- Closes the back of a hand-sized desk robot and gives access to its charging port and power slider.
- Datum: X right, Y up from the widest line, Z forward from the joint with the front shell. Sizes in mm.
- Front shell: outline 85 x 68, rebate 0.85 inside it and 1.8 deep; 2 x 8 screws, heads 3.8, at (±29, 24.5) and (±23.3, -20.1).
- Charge board: 38 wide, 1 thick, underside at Y 6.4, rear edge at Z -36.
- USB-C shell 8.94 x 3.26 at (-7, 9), mouth at Z -37.25; plug bodies up to 12.35 x 6.5.
- Slider knob 4.2 x 4 at Y 9.75, moving from X 7 to 9. Charge lamp at (-15.6, 8.2).
- The 33 g cell ends in a flat plate, 42 x 8, at Y -8.3, Z -29.7; it must stay put in a 1 m fall. The tray under it ends at Z -26, underside Y -15.55, and may sag 0.65.
- Silicone sleeve: pulled over both shells from the front once they are screwed together, and reaches back to Z -15.5. A pad on each side of the shell keys it: Y 3.5 to 20.5, back to Z -8, rising to 1.2 under the sleeve's outside.
- 20,000 a year, closed by hand.

This shell goes on blind, over a board, a socket and a knob, with only the sleeve to follow, so most of its features are lead-ins. Two grooved rails with flared mouths find the charge board's edges, and a flared hood guides the socket.

It is ABS, 1.8 mm thick, from a straight-pull mould fed through the back panel. Four wells run out through the sides, so the screws go in from behind without slides.

The plug recess is 13.4 x 7.4 mm and 0.75 mm deep, which brings its floor level with the socket's mouth. Only 1.05 mm of panel is left there, and the hood stiffens it.

Four ribs at 11 mm pitch stand behind the cell's plate and step under the tray. As the tray may sag, each nose has a 1 x 3 mm ramp that passes beneath and lifts it. A tongue with 0.15 mm of play aligns the joint.

The model, in CadQuery:

```python
"""Rear housing."""

import math
import cadquery as cq

WAIST = 33
HOUSING = (42.5, 39, 29, 2.3, 2.5, (26, 0.15, 2.5), (38, 0.45, 2.1))
SLEEVE = (45, 44.6, 33.5, 2.15, 2.45, (27, 0.15, 2.5), (15.5, 0.93, 2))
BACK_Z = -HOUSING[6][0]
WALL, DRAFT, RIB_DRAFT = 1.8, 1, 0.6
REBATE_WALL, TONGUE_PLAY, TONGUE_LEAD, TONGUE_H = 0.85, 0.15, 0.2, 1.5
SLEEVE_SKIN = 1.2
KEY_Y, KEY_Z = (3.5, 20.5), 8  # pads on the housing's sides, which key the sleeve
BOSSES = [((29, 24.5), 3), ((23.3, -20.1), 2.4)]  # screw bosses, and the recess that cores each from the front
CLEAR_D = 2.3
LEAD_IN = 0.3
WELL_W, WELL_WALL, WELL_SEAT = 4.6, 1.4, 2
PLATE_FRONT, PLATE_T = 10, 1.5
PLATE_BACK = PLATE_FRONT - PLATE_T
RIB_T = 1.1
CELL = (52, 10, 34)
CELL_Y = -8.3
CELL_PLAY = 0.6
BAY_WALL = 1.1
BAY_END_Z = -26
BAY_PLAY = 0.25
BAY_RIBS, BAY_RIB_PITCH, BAY_RIB_Z, BAY_RAMP = 4, 11, -20, (1, 3)
PAD_GAP = 1.35
BACKER_T = 1.5
CUSHION_GAP = 1.15
BAY = (CELL[0] + 2 * CELL_PLAY, CELL[1] + 2 * CUSHION_GAP)
CELL_Z = PLATE_BACK - PAD_GAP - CELL[2] / 2
CELL_STOP_Z = CELL_Z - CELL[2] / 2 - PAD_GAP - BACKER_T
BOARD_T = 1
CHARGE = (38, 26)
CHARGE_Y = 6.4
RAIL_END_Z, RAIL_GRIP, RAIL_WALL, RAIL_PLAY = -29, 1.2, 1.3, 0.25
USB_AT = (-7, 10.85)
USB_SHELL = (8.94, 3.26, 6.8)
USB_PLAY, PLUG_ROOM, PLUG_ROOM_R, PLUG_ROOM_DEPTH = 0.3, (13.4, 7.4), 1, 0.75  # takes the largest USB Type-C overmould, 12.35 x 6.5
HOOD_WALL, HOOD_H, FLARE = 1.4, 1.2, 16
SWITCH_AT = (8, 9.2)
SWITCH = (8.6, 4.4, 4.7)
THROW = 2
KNOB = (4.2, 4, 3.2)
CAP_PLAY, CAP_OVERTRAVEL = 0.3, 0.55
LAMP_AT = (-15.6, 10.6)
LAMP_HOLE_D = 1.5
USB_Y, LEVER_Y, LAMP_Y = (CHARGE_Y + BOARD_T + height / 2 for height in (USB_SHELL[1], SWITCH[2], LAMP_HOLE_D))
SIDES = (-1, 1)
BOSS_POINTS = [(side * x, y) for (x, y), _ in BOSSES for side in SIDES]


def tan(degrees):
    return math.tan(math.radians(degrees))


def squircle(angle, fullness):
    """The point at that angle on a unit superellipse."""
    c, s = math.cos(math.radians(angle)), math.sin(math.radians(angle))
    r = (abs(c) ** fullness + abs(s) ** fullness) ** (-1 / fullness)
    return r * c, r * s


def ring(points):
    """A smooth closed wire through evenly spread points, upright at the first, which is its widest."""
    upright = cq.Vector(0, points[1].y - points[-1].y, points[1].z - points[-1].z) * 0.5
    edge = cq.Edge.makeSpline(
        [*points, points[0]],
        tangents=[upright, upright],
        parameters=list(range(len(points) + 1)),
        scale=False,
    )
    return cq.Wire.assembleEdges([edge])


def waist_points(form, inset=0):
    """The front outline of an outer form, anticlockwise from the right."""
    half, top, bottom, upper, lower = form[:5]
    points = []
    for angle in range(0, 360, 15):
        height, fullness = (top, upper) if angle < 180 else (bottom, lower)
        x, y = squircle(angle, fullness)
        points.append(cq.Vector(x * (half - inset), y * (height - inset), 0))
    return points


def waistline(form, inset):
    return ring(waist_points(form, inset))


def crown_rings(form, inset, angles):
    """Sections of an outer form, from its back (-90) over the waist (0) to its front (90)."""
    rings = []
    for angle in angles:
        depth, flat, fullness = form[5] if angle > 0 else form[6]
        across, along = squircle(angle, fullness)
        rings.append(ring([point * (flat + (1 - flat) * across) + cq.Vector(0, 0, along * (depth - inset)) for point in waist_points(form, inset)]))
    return rings


def pebble(form, inset=0):
    """An outer form as one lofted solid, or the same so far under its skin."""
    return cq.Workplane(obj=cq.Solid.makeLoft(crown_rings(form, inset, range(-90, 91, 10))))


def rear_half(body):
    """What lies behind the joint."""
    return body.intersect(cq.Workplane("XY").rect(120, 120).extrude(-60))


def drafted_block(center, size, depth, draft):
    """A block from its center on the starting plane, spreading by the draft along its depth."""
    spread = 2 * abs(depth) * tan(draft)
    return (
        cq.Workplane("XY", origin=center)
        .rect(*size)
        .workplane(offset=depth)
        .rect(size[0] + spread, size[1] + spread)
        .loft(ruled=True)
    )


def outward(point, width, top=0, reach=15):
    """A slot from a boss out through the housing's side, spreading towards the back."""
    out = cq.Vector(point[0], point[1], 0).normalized()
    middle = cq.Vector(point[0], point[1], top) + out * (reach / 2)
    spread = 2 * -BACK_Z * tan(DRAFT)
    return (
        cq.Workplane(cq.Plane(middle.toTuple(), out.toTuple(), (0, 0, 1)))
        .slot2D(reach + width, width)
        .workplane(offset=BACK_Z)
        .slot2D(reach + width + spread, width + spread)
        .loft(ruled=True)
    )


def sleeve_keys():
    """The two side pads, tapering back from the parting."""
    pads = cq.Workplane("XY")
    for side in SIDES:
        pad = drafted_block((side * SLEEVE[0], sum(KEY_Y) / 2, 0), (20, KEY_Y[1] - KEY_Y[0]), -KEY_Z, -2 * DRAFT)
        pads = pads.add(pad.intersect(pebble(SLEEVE, SLEEVE_SKIN)))
    return pads


def port_size(margin=0):
    return [size + 2 * (USB_PLAY + margin) for size in USB_SHELL[:2]]


def knob_slot(margin=0):
    return (
        cq.Sketch()
        .rect(KNOB[0] + THROW + 2 * (CAP_OVERTRAVEL + margin), KNOB[1] + 2 * (CAP_PLAY + margin))
        .vertices()
        .fillet(0.6 + margin)
    )


def port_hood():
    """A flared hood over the charging port, which leads the socket in and stiffens the thin floor of the plug's recess"""
    base = cq.Workplane("XY", origin=(USB_AT[0], USB_Y, BACK_Z + WALL))
    mouth = (
        cq.Workplane("XY", origin=(USB_AT[0], USB_Y, BACK_Z + WALL))
        .slot2D(*port_size())
        .workplane(offset=HOOD_H)
        .slot2D(*port_size(HOOD_H * tan(FLARE)))
        .loft(ruled=True)
    )
    board_side = cq.Workplane("XY", origin=(USB_AT[0], USB_Y - 0.8 - 5, BACK_Z + WALL - 1)).rect(20, 10).extrude(HOOD_H + 2)
    return base.slot2D(*port_size(HOOD_WALL)).extrude(HOOD_H).cut(mouth).cut(board_side)


def rear_outside():
    """The rear housing before it is hollowed, with its plug recess and four screw wells"""
    rear = rear_half(pebble(HOUSING))
    for pad in sleeve_keys().vals():
        rear = rear.union(cq.Workplane(obj=pad))
    for point in BOSS_POINTS:
        rear = rear.cut(outward(point, WELL_W, -WELL_SEAT))
    # All that passes through the rear housing: screw holes, charging port, switch slot and lamp hole
    rear = (
        rear.cut(cq.Workplane("XY").pushPoints(BOSS_POINTS).circle(CLEAR_D / 2).extrude(-2 * WELL_SEAT))
        .cut(cq.Workplane("XY", origin=(USB_AT[0], USB_Y, BACK_Z)).slot2D(*port_size()).extrude(WALL))
        .cut(cq.Workplane("XY", origin=(SWITCH_AT[0], LEVER_Y, BACK_Z)).placeSketch(knob_slot()).extrude(WALL))
        .cut(cq.Workplane("XY", origin=(LAMP_AT[0], LAMP_Y, BACK_Z)).circle(LAMP_HOLE_D / 2).extrude(WALL))
    )
    plug_room = (
        cq.Workplane("XY", origin=(USB_AT[0], USB_Y, BACK_Z))
        .rect(*PLUG_ROOM)
        .extrude(PLUG_ROOM_DEPTH)
        .edges("|Z")
        .fillet(PLUG_ROOM_R)
    )
    return rear.cut(plug_room)


def tongue():
    """The rim that enters the front housing's rebate"""
    rim = cq.Solid.makeLoft(
        [
            waistline(HOUSING, REBATE_WALL + TONGUE_PLAY + lead).moved(cq.Location(cq.Vector(0, 0, z)))
            for z, lead in ((0, 0), (TONGUE_H, TONGUE_LEAD))
        ],
        True,
    )
    inside = cq.Workplane(obj=waistline(HOUSING, WALL - 0.05)).toPending().extrude(TONGUE_H)
    return cq.Workplane(obj=rim).cut(inside)


def rear_room():
    """The room inside the rear housing, round its wells, board rails and cell ribs"""
    edge, middle = CHARGE[0] / 2, CHARGE_Y + BOARD_T / 2
    rail_l, under_bay = RAIL_END_Z - BACK_Z, CELL_Y - BAY[1] / 2 - BAY_WALL - BAY_PLAY - tan(RIB_DRAFT) * 2 * (BAY_RIB_Z - BAY_END_Z)
    room = rear_half(pebble(HOUSING, WALL))
    for point in BOSS_POINTS:
        room = room.cut(outward(point, WELL_W + 2 * WELL_WALL))
    # Two grooved rails with flared mouths, which guide the housing onto the charge board and steady its corners
    rail = (RAIL_GRIP + RAIL_PLAY + RAIL_WALL, BOARD_T + 2 * (RAIL_PLAY + RAIL_WALL))
    groove = (2 * RAIL_GRIP + RAIL_PLAY, BOARD_T + RAIL_PLAY)
    for side in SIDES:
        rail_x = side * (edge + (RAIL_WALL + RAIL_PLAY - RAIL_GRIP) / 2)
        groove_x = side * (edge + RAIL_PLAY / 2 - RAIL_GRIP)
        room = (
            room.cut(drafted_block((rail_x, middle, RAIL_END_Z), rail, -rail_l, RIB_DRAFT))
            .union(drafted_block((groove_x, middle, BACK_Z + WALL + 0.1), groove, rail_l, RIB_DRAFT))
            .union(drafted_block((groove_x, middle, RAIL_END_Z - 1.5), groove, 1.5, FLARE))
        )
    # Lead-ins for the socket and the knob
    room = room.cut(port_hood())
    lead = LEAD_IN + 0.05
    room = room.union(
        cq.Workplane("XY", origin=(SWITCH_AT[0], LEVER_Y, BACK_Z + WALL - LEAD_IN))
        .placeSketch(knob_slot(), knob_slot(lead).moved(cq.Location(cq.Vector(0, 0, lead))))
        .loft(ruled=True)
    )
    # Stepped ribs: behind the plate at the cell's end, and under the end of the tray (BAY)
    for z, top in ((CELL_STOP_Z, CELL_Y + CELL[1] / 2), (BAY_RIB_Z, under_bay)):
        width = RIB_T + 2 * tan(RIB_DRAFT) * (BAY_RIB_Z - z)
        for i in range(BAY_RIBS):
            x = (i - (BAY_RIBS - 1) / 2) * BAY_RIB_PITCH
            room = room.cut(drafted_block((x, top - WAIST / 2, z), (width, WAIST), BACK_Z - z, RIB_DRAFT))
    # Foam between cell and tray bows the tray's floor: a ramp on each rib's nose passes under it
    rise, run = BAY_RAMP
    ramp = (
        cq.Workplane("YZ", origin=(0, under_bay - rise, BAY_RIB_Z))
        .polyline([(0, 0), (2 * rise, -2 * run), (2 * rise, 0)])
        .close()
        .extrude((BAY_RIBS - 1) * BAY_RIB_PITCH / 2 + RIB_T, both=True)
    )
    return room.union(ramp)


result = rear_outside().cut(rear_room()).union(tongue())
```
